For the frame of a floor-scrubbing robot, 1,000 a year. Plan datum: middle of the axle line, x forward, mm; upper face at z 340 above ground.
- Carries a plastic tank with 28 kg of water: M6 screws at (130, ±240) and (290, ±205), each moving 3 either way along a line to (210, 0).
- Carries a tower with 23 kg of water: M6 at (-88, ±141) and (188, ±141).
- Pump, filter and lever, M4 from above: (-20, -161), (-20, -231), (-55, 161), (-55, 219), (-118, ±32).
- Stands on side plates at y ±175 and a cross web at x 354 to 359. An actuator hangs below (272, 0), 750 N.
- Lets through: harness, x 46 to 84, y ±108; hoses, 54 at (-174, 72), 40 at (-178, -72), 24 at (120, ±98); looms, 30 at (257, ±68); brake cables, 12 at (-118, ±145).
- Lift rope: from (-196, 0), z 445, to z 80, where its end swings 30° about the datum.

Nearly everything above bolts down here, often where no nut can be reached. I choose 6.35 mm S235: an M6 thread cut in it is about one diameter deep, so the tower needs no welded nuts. The plate is laser cut flat, tapped, and powder coated with the frame.

Its outline is two arcs of 262 mm radius joined by straights. That leaves 16 mm or more from the tank screws' slots to the edge. The front is cut straight at x 372, 13 mm past the web, which leaves room for a weld.

The tank screws get slots 8 mm wide and 12 mm long, aimed at (210, 0), so a 6 mm screw can move 3 mm each way. The rope's end swings 98 mm sideways at z 80, which makes 30 mm at the plate's underside; the slot reaches 38 mm each side. The harness opening has 10 mm corners so that edge trim can follow them.

The model, in CadQuery:

```python
"""Top plate. x and y are the brief's; z = 0 is the underside, 333.65 above ground."""

import math
import cadquery as cq

SIDES = (-1, 1)
THICK = 6.35
TANK_HOLE, TANK_SLOT = 8, 4  # under flanged screws; the slots point to a tank's middle, and take 3 each way of shrinkage and warmth
NOSE_X = 180
WAIST_X = 35
OUTLET_AT = (190, 362)
TANK_SCREWS, TANK_MIDDLE = [(x, side * y) for side in SIDES for x, y in ((130, 240), (290, 205))], (210, 0)
TOP_R, TOP_FRONT = 262, 372
DUCT_AT = (-174, 72)
DUCT_D = 54
ROPE_SLOT = (-206, -178, -38, 38)
HARNESS_SLOT, SLOT_CORNER, WATER_HOLE, FRONT_HOLE = (46, 84, -108, 108), 10, (120, 98), (257, 68)
WATER_HOLE_D = 24
FRONT_HOLE_D = 30
LEVER_AT = (-118, 0)
LEVER_SIZE = (50, 26, 38)
BOWDEN_Y = 145
BOWDEN_HOLE = 12
TOWER_X = 50
TOWER_SCREW = (138, 141)
EXHAUST_AT = (-178, -72)
EXHAUST_D = 40
PUMP_SIZE = (56, 100, 60)
PUMP_AT = (-20, -196)
FILTER_SIZE = (44, 44, 34)
FILTER_AT = (-55, OUTLET_AT[0])
EAR = (7, 2.5)  # reach to the screw and thickness of the ears on bought boxes
FAR = 1200


def window(x0, x1, y0, y1, radius):
    """The block that cuts a window with rounded corners."""
    block = cq.Workplane("XY").box(x1 - x0, y1 - y0, THICK, centered=False)
    return block.edges("|Z").fillet(radius).translate((x0, y0, 0))


def pairs(x, y):
    """A spot and its twin on the other side."""
    return [(x, side * y) for side in SIDES]


def water_screw_spots():
    """The screws of what stands on the top plate: the pump, the filter and the brakes' release."""
    boxes = ((PUMP_AT, PUMP_SIZE), (FILTER_AT, FILTER_SIZE), (LEVER_AT, LEVER_SIZE))
    return [(x, y + side * (size[0] / 2 + EAR[0])) for (x, y), size in boxes for side in SIDES]


def tower_screw_spots():
    return [(TOWER_X + way * TOWER_SCREW[0], side * TOWER_SCREW[1]) for way in SIDES for side in SIDES]


front = cq.Workplane("XY").box(FAR, 2 * FAR, THICK, centered=(False, True, False)).translate((TOP_FRONT, 0, 0))

plate = (
    cq.Workplane("XY")
    .center((WAIST_X + NOSE_X) / 2, 0)
    .slot2D(NOSE_X - WAIST_X + 2 * TOP_R, 2 * TOP_R)
    .extrude(THICK)
    .cut(front)
    .cut(window(*HARNESS_SLOT, SLOT_CORNER))
    .cut(window(*ROPE_SLOT, SLOT_CORNER))
)

plate = (
    plate.faces(">Z").workplane(origin=(0, 0, 0))
    .pushPoints([DUCT_AT]).hole(DUCT_D)
    .pushPoints([EXHAUST_AT]).hole(EXHAUST_D + 0.5)
    .pushPoints(pairs(*WATER_HOLE)).hole(WATER_HOLE_D)
    .pushPoints(pairs(*FRONT_HOLE)).hole(FRONT_HOLE_D)
    .pushPoints(pairs(LEVER_AT[0], BOWDEN_Y)).hole(BOWDEN_HOLE)
    .pushPoints(tower_screw_spots()).hole(6)
    .pushPoints(water_screw_spots()).hole(4)
)

# slots along which a tank's screws move as it shrinks or swells about its middle
for x, y in TANK_SCREWS:
    angle = math.degrees(math.atan2(y - TANK_MIDDLE[1], x - TANK_MIDDLE[0]))
    slot = cq.Workplane("XY").pushPoints([(x, y)]).slot2D(TANK_SLOT + TANK_HOLE, TANK_HOLE, angle).extrude(THICK)
    plate = plate.cut(slot)

result = plate
```
